A flexible shaft plugs into a round socket and is held there by a spring-loaded pin. Design the pin. Distances are from the socket's axis, outward along the pin.

- The shaft's sleeve is 36 mm across, with a groove 9 mm wide and 6 mm deep. The socket's bore is 36.2 mm.
- A rotating coupler, 20 mm across, fills the middle.
- The pin slides in a fixed body: bore 10 mm from 18.5 to 32.5 mm, 8.5 mm to 44.5, then 5 mm to the body's end at 46.5.
- A spring, 5.8 mm inside and 7.6 outside, pushes from 44.5 mm and is 18 mm long when locked.
- A knob rests on the body's end and must be fixed to the pin there.

The hand pulls it 6 mm, which must free the sleeve. The hose can pull with 400 N across the pin. Wet grit gets in. Output is 8,000 a year.

The tip works in grit against a steel groove, so the pin is turned from 16MnCr5, case hardened at the tip and zinc plated.

An 8 mm tip fits the 9 mm groove. Locked, it reaches in to 12.5 mm from the axis: 0.5 mm short of the groove's floor and 2.5 mm clear of the coupler. Pulled by 6 mm it stands at 18.5 mm, outside the 18.1 mm bore radius.

A 9.9 mm collar, 7 mm long, guides the pin in the 10 mm bore. Its outer face lies at 26.5 mm, where the spring pushes, and meets the body's step after exactly 6 mm.

With 400 N at the far end of the tip, 7 mm from the collar, the bending stress is 2,800 / 50.3 = 56 MPa.

The 4.9 mm stem runs through the spring and ends flush with the body. An M3 thread in its end takes the knob's screw.

The part in FreeCAD (millimetres):

```python
"""Lock pin. z counts outward along the pin, from a point 25 mm off the socket's axis."""

import FreeCAD as App
import Part
from FreeCAD import Vector

STUB = -6.5
BARREL_END = 21.5
PIN_D = 8
PIN_TIP = -12.5
COLLAR_D = 10
COLLAR_END = 1.5
STEM_D = 5
CHAMFER = 1

PIN_TAP, PIN_DRILL = 7.5, 9.5


def cylinder(d, z0, z1):
    return Part.makeCylinder(d / 2, z1 - z0, Vector(0, 0, z0))


tip = Part.makeCone(PIN_D / 2 - CHAMFER, PIN_D / 2, CHAMFER, Vector(0, 0, PIN_TIP))
pin = cylinder(PIN_D, PIN_TIP + CHAMFER, STUB + 1)
collar = cylinder(COLLAR_D - 0.1, STUB + 1, COLLAR_END)
stem = cylinder(STEM_D - 0.1, COLLAR_END, BARREL_END)

tap = cylinder(3, BARREL_END - PIN_TAP, BARREL_END)  # M3
drill = cylinder(2.5, BARREL_END - PIN_DRILL, BARREL_END)

result = tip.multiFuse([pin, collar, stem]).cut(tap).cut(drill).removeSplitter()
Part.show(result)
```
